- Carries three swinging blades under a robotic mower, at 2,300 rpm.
- Datum: the spindle's axis, and the underside of the hub's flange as 0, counting downward.
- Hub: 44 mm flange, 15 mm pilot below it, three 3.5 mm thread-forming screws from above at 17 mm radius, with 10 mm of thread below the flange.
- Blades: 35 × 18 × 0.6 mm, pivoted 9.4 mm from one end, at 84 mm radius. Tips cut a 220 mm circle. A blade that hits something must be able to fold in out of harm's way.
- Blade screws: M4 from below, shoulder seated at 16.8, with 6.2 mm of shank beyond it. Owners change them often.
- Below: a skid's hub rises to 13.5 within 17 mm radius, and to 15.5 within 30 mm.
- Each blade pulls outward with about 13 N, plus knocks.
- 40,000 a year.

The blades must hang low while the skid's hub needs room in the middle, so the disc is a shallow dish: its rim lies 12.6 mm lower than its centre.

- PA6-GF30 is tough enough for knocks. The shell is 3 mm throughout, with a raised edge and six ribs on top that stiffen the flat outer zone. The ribs start at 56 mm radius. Farther in the dish is higher: from 52 mm, their inner ends would stick out up to 1 mm under the shell.
- The radius is 98 mm. A blade folded in reaches √(93.4² + 9²) = 93.8 mm with its heel, so it lies wholly under the disc.
- Thread cut in plastic wouldn't last through many blade changes. Each pivot has a 13 mm boss for a brass M4 insert, melted in from below.
- Pads 1.2 mm high keep the blades off the shell. The screws' shoulders seat on the inserts, which lie flush with the pads.
- Three bosses reach 10 mm below the flange and take the hub's screws. They end 3.5 mm above the skid's hub.
- The bore has 0.08 mm of play round the pilot, which keeps the disc centred.

The model, in FreeCAD:

```python
"""Disc. Heights count upward from the ground; the brief's 0, the underside of the hub's flange, lies at z = 58 (DISC_TOP)."""

import math
import FreeCAD as App
import Part
from FreeCAD import Vector

DRAFT = 1
RIB_DRAFT = 0.6
RIB = 2.2
PILOT = {2.2: 1.75, 2.9: 2.3, 3.5: 2.8, 4.2: 3.3}  # cored holes for thread-forming screws
BOSS = {2.2: 5, 2.9: 6.2, 3.5: 7.4, 4.2: 9}
CUT_Z = 40
DISC_R = 98
DISC_TOP = 58
BLADES = 3
BLADE_PIVOT_R = 84
SHOULDER_L = 1.2
INSERT_D, INSERT_L = 5.7, 7  # the insert at the root of its knurl, which is 6.3 across and melts into the disc
HUB_SCREW_R = 17
AXIS_Z = Vector(0, 0, 1)


def tan(degrees):
    return math.tan(math.radians(degrees))


def polar(r, degrees):
    return r * math.cos(math.radians(degrees)), r * math.sin(math.radians(degrees))


def turned(*points):
    """A half section (r, z), revolved about z."""
    corners = [Vector(r, 0, z) for r, z in points]
    return Part.Face(Part.makePolygon(corners + corners[:1])).revolve(Vector(0, 0, 0), AXIS_Z, 360)


def peg(d, z0, z1, draft=DRAFT, at=(0, 0)):
    """A round boss or core pin of diameter d at z0, which narrows by its draft toward z1."""
    length = abs(z1 - z0)
    return Part.makeCone(d / 2, d / 2 - length * tan(draft), length,
                         Vector(at[0], at[1], z0), Vector(0, 0, math.copysign(1, z1 - z0)))


def hole(d, z0, z1, at=(0, 0)):
    return Part.makeCylinder(d / 2, z1 - z0, Vector(at[0], at[1], z0))


def cored(d, mouth, end, at=(0, 0)):
    """The hole that a tapered core pin leaves, d across at half its depth."""
    return peg(d + abs(end - mouth) * tan(RIB_DRAFT), mouth, end, RIB_DRAFT, at)


def rib(x0, x1, z0, z1, t=RIB):
    """A rib along x from x0 to x1, with its root at z0."""
    outlines = []
    for z, inset in ((z0, 0), (z1, abs(z1 - z0) * tan(RIB_DRAFT))):
        a, b, y = x0 + inset, x1 - inset, t / 2 - inset
        outlines.append(Part.makePolygon([Vector(b, -y, z), Vector(b, y, z), Vector(a, y, z),
                                          Vector(a, -y, z), Vector(b, -y, z)]))
    return Part.makeLoft(outlines, True, True)


HUB_SCREWS = [polar(HUB_SCREW_R, a) for a in (60, 180, 300)]
HUB_PILOT_D = 15
BLADE_PIVOTS = [polar(BLADE_PIVOT_R, k * 360 / BLADES) for k in range(BLADES)]

pads, top = CUT_Z + SHOULDER_L, DISC_TOP
under = pads + 1.2
disc = turned((HUB_PILOT_D / 2 + 0.08, top), (24, top), (66, under + 3), (DISC_R - 2.8, under + 3),
              (DISC_R - 2.6, under + 7), (DISC_R - 0.12, under + 7), (DISC_R, under),
              (65.5, under), (23.5, top - 3), (HUB_PILOT_D / 2 + 0.08, top - 3))

bodies = [peg(BOSS[3.5], top - 3, top - 10, at=at) for at in HUB_SCREWS]
blade_rib = rib(56, DISC_R - 1.5, under + 2.9, under + 6.5)
blade_rib = blade_rib.cut(hole(130, under - 1, under + 3))  # farther in, it would come out under the dish
for k in range(2 * BLADES):
    bodies.append(blade_rib.rotated(Vector(0, 0, 0), AXIS_Z, 30 + k * 180 / BLADES))
for at in BLADE_PIVOTS:
    bodies += [peg(15, under, pads, 10, at), peg(13, under + 3, pads + INSERT_L + 3, at=at)]
disc = disc.multiFuse(bodies).removeSplitter()

holes = [hole(INSERT_D - 0.06, pads, pads + INSERT_L + 0.6, at) for at in BLADE_PIVOTS]  # for a brass insert M4
holes += [cored(PILOT[3.5], top - 10, top, at) for at in HUB_SCREWS]
disc = disc.cut(holes).removeSplitter()

result = disc
Part.show(result)
```
